- Bearing for a folding propeller blade; one enters the blade's root from each side.
- Datum: pivot axis, at the root's face. The root is 12 mm thick with a 10 mm bore, and rounded to 19 mm radius about the axis.
- It turns on an 8 mm hardened shoulder screw, up to 90° each way, by hand only.
- The root lies between two flat aluminium faces 14.2 mm apart. A disc spring of 25 mm outside and 12.2 mm bore presses on one side with 580 N.
- Loads on a blade: 3.2 kN outward at top speed, and a lift moment of 70 N m that tilts the root between the two faces.
- Rain and dust, no greasing.
- 1,920 a year.

The lift moment rules the shape. Taken by the bores alone, 14 mm from end to end, 70 N m would press with 5 kN at each end of the pivot. So each bush gets a 36 mm flange, nearly as wide as the root. The flanges' edges take the moment with about 1.9 kN, and keep it off the root's bore.

The flange is 1 mm thick. Two of them and the 12 mm root leave 0.2 mm between the hub's faces. The body is 9.95 mm across for a glue film in the bore, and 5.5 mm long, so two bushes never meet inside.

The bore is 8.1 mm. At 8.05 mm the two bores would jam on the 8 mm screw once the root tilts by 0.05 / 14, when the flanges' edges have moved only 0.13 mm of their 0.2 mm, so the bores would take the moment first. At 8.1 mm the edges can move 0.26 mm, and bear before the bores jam. That holds only if the two bores are in line: in their glue film the bushes could set 0.05 mm apart, which brings the 0.13 mm back. So both are glued in on one pin that fits their bores closely, and it is drawn out when the glue has set. The outward pull gives 3,200 / (2 x 8 x 6.5) = 31 MPa, modest for phosphor bronze that turns only when folded, and it runs dry on steel. At this number it is turned complete from bar.

The part in CadQuery (millimetres):

```python
"""Blade bush."""

import cadquery as cq

PIN = 8
BUSH = 10
BUSH_RIM = 1
BLADE_BUSH_BORE, BLADE_BUSH_SEAT, BLADE_BUSH_FLANGE, BLADE_BUSH_DEEP = PIN + 0.1, BUSH - 0.05, 36, 5.5  # the flanges carry the lift's moment; the bore is wide enough that they bear before it jams
BLADE_BUSH = [(BLADE_BUSH_SEAT / 2 - 0.3, -BLADE_BUSH_DEEP), (BLADE_BUSH_SEAT / 2, 0.3 - BLADE_BUSH_DEEP), (BLADE_BUSH_SEAT / 2, 0), (BLADE_BUSH_FLANGE / 2, 0), (BLADE_BUSH_FLANGE / 2, BUSH_RIM)]


bush = (
    cq.Workplane("XZ")
    .polyline([(0, -BLADE_BUSH_DEEP), *BLADE_BUSH, (0, BUSH_RIM)])
    .close()
    .revolve(360, (0, 0, 0), (0, 1, 0))
    .faces(">Z")
    .workplane(origin=(0, 0, BUSH_RIM))
    .hole(BLADE_BUSH_BORE)
)

result = bush
```
